In the flooded nose of a deep-diving vehicle a forward-looking altimeter must sit just behind a window, on the hull axis, and an 11 litre foam block behind it must be kept in place. Forward from the front face of a 12 mm nose plate, which has a central M24 × 1.5 thread, the foam reaches 284 mm and has a 56.4 mm bore, and its front end is 132 mm across. The altimeter is 45 mm in diameter and 110 long with its back at 226 mm, and has a 16 mm cable plug behind it; the foam lifts with about 60 N in sea water at 405 bar, no anode protects this area, and five mounts are needed a year.

With no anode in reach, the mount is acetal, which can't corrode. Every feature but one lies on the axis, so it is turned.

A 56 mm stem fills the foam's bore with 0.2 mm to spare all round. At 284 mm it steps up to a 76 mm head, which traps the foam against the plate as the M24 stud is screwed home. If the stud's neck, 21.7 mm outside and 17 inside, took the foam's lift alone at about 115 mm, it would see 11 MPa, well within acetal's strength.

The head ends at 304 mm. From there a 45.2 mm socket runs 78 deep, so its floor sets the altimeter's back at 226. A 17 mm bore continues through the stem and passes the cable with its plug fitted. An M5 set screw through the side of the head holds the altimeter, which comes out forward.

CAD program (build123d, mm):

```python
"""Altimeter mount."""

from collections import namedtuple
from build123d import *

DOWN = (0, 0, -1)
PITCH = {3: 0.5, 4: 0.7, 5: 0.8, 6: 1, 8: 1.25}
Bore = namedtuple("Bore", "at along d depth tap thread pitch sink ream", defaults=(0, 0, 0, 0, 0))


def tapped(at, along, size, thread, depth=None, pitch=None):
    pitch = pitch or PITCH[size]
    return Bore(at, along, round((size - pitch) * 20) / 20, depth or thread + 3 * pitch, size, thread, pitch)


def drilled(holes, lead=1.5):
    """What drill, reamer, tap and countersink take away; depths are to the end of the full diameter."""
    cutters = []
    for h in holes:
        r, mouth = h.d / 2, (h.tap or h.ream or h.d) / 2
        points = [(0, -lead), (h.sink / 2 + lead, -lead), (mouth, h.sink / 2 - mouth)] if h.sink else [(0, -lead), (mouth, -lead)]
        points += [(mouth, h.thread), (r, h.thread), (r, h.depth)] if h.tap else [(mouth, h.depth)]
        section = Face(Wire.make_polygon([(a, 0, b) for a, b in [*points, (0, h.depth + 0.3 * h.d)]]))
        cutters.append(Solid.revolve(section, 360, Axis.Z).moved(Plane(h.at, z_dir=h.along).location))
    return cutters


def outline(points, plane=Plane.XY):
    """A face through points; a third number makes the way to that point an arc of that radius, positive clockwise."""
    with BuildSketch() as sketch:
        with BuildLine():
            for a, b in zip(points, [*points[1:], points[0][:2]]):
                RadiusArc(a[:2], b[:2], b[2]) if len(b) > 2 else Line(a[:2], b[:2])
        make_face()
    return plane * sketch.sketch


PLATE_T = 12
MOUNT_D = 56
MOUNT_BORE = 17
MOUNT_THREAD = 24
MOUNT_RELIEF = (3, 21.7)
NOSE_FOAM_L, MOUNT_HEAD = 284, (20, 76)
MOUNT_SOCKET = 78  # the altimeter stands back from the nose shell, which shortens at depth
ALTIMETER_D = 45
MOUNT_L = NOSE_FOAM_L + MOUNT_HEAD[0]
MOUNT_STUD = [(-PLATE_T, MOUNT_THREAD / 2 - 1), (1 - PLATE_T, MOUNT_THREAD / 2), (-MOUNT_RELIEF[0], MOUNT_THREAD / 2), (-MOUNT_RELIEF[0], MOUNT_RELIEF[1] / 2), (0, MOUNT_RELIEF[1] / 2)]
MOUNT_OUTSIDE = [(0, MOUNT_D / 2 - 1), (1, MOUNT_D / 2), (NOSE_FOAM_L, MOUNT_D / 2), (NOSE_FOAM_L, MOUNT_HEAD[1] / 2), (MOUNT_L - 2, MOUNT_HEAD[1] / 2), (MOUNT_L, MOUNT_HEAD[1] / 2 - 2)]
MOUNT_INSIDE = [(MOUNT_L, ALTIMETER_D / 2 + 1.1), (MOUNT_L - 1, ALTIMETER_D / 2 + 0.1), (MOUNT_L - MOUNT_SOCKET, ALTIMETER_D / 2 + 0.1), (MOUNT_L - MOUNT_SOCKET, MOUNT_BORE / 2)]
MOUNT_SET_X = MOUNT_L - MOUNT_HEAD[0] / 2
MOUNT_THREADS = [tapped((MOUNT_SET_X, 0, MOUNT_HEAD[1] / 2), DOWN, 5, 17, 18)]

with BuildPart() as mount:
    revolve(outline([*MOUNT_STUD, *MOUNT_OUTSIDE, *MOUNT_INSIDE, (-PLATE_T, MOUNT_BORE / 2)]), Axis.X)
    add(drilled(MOUNT_THREADS), mode=Mode.SUBTRACT)

result = mount.part
```
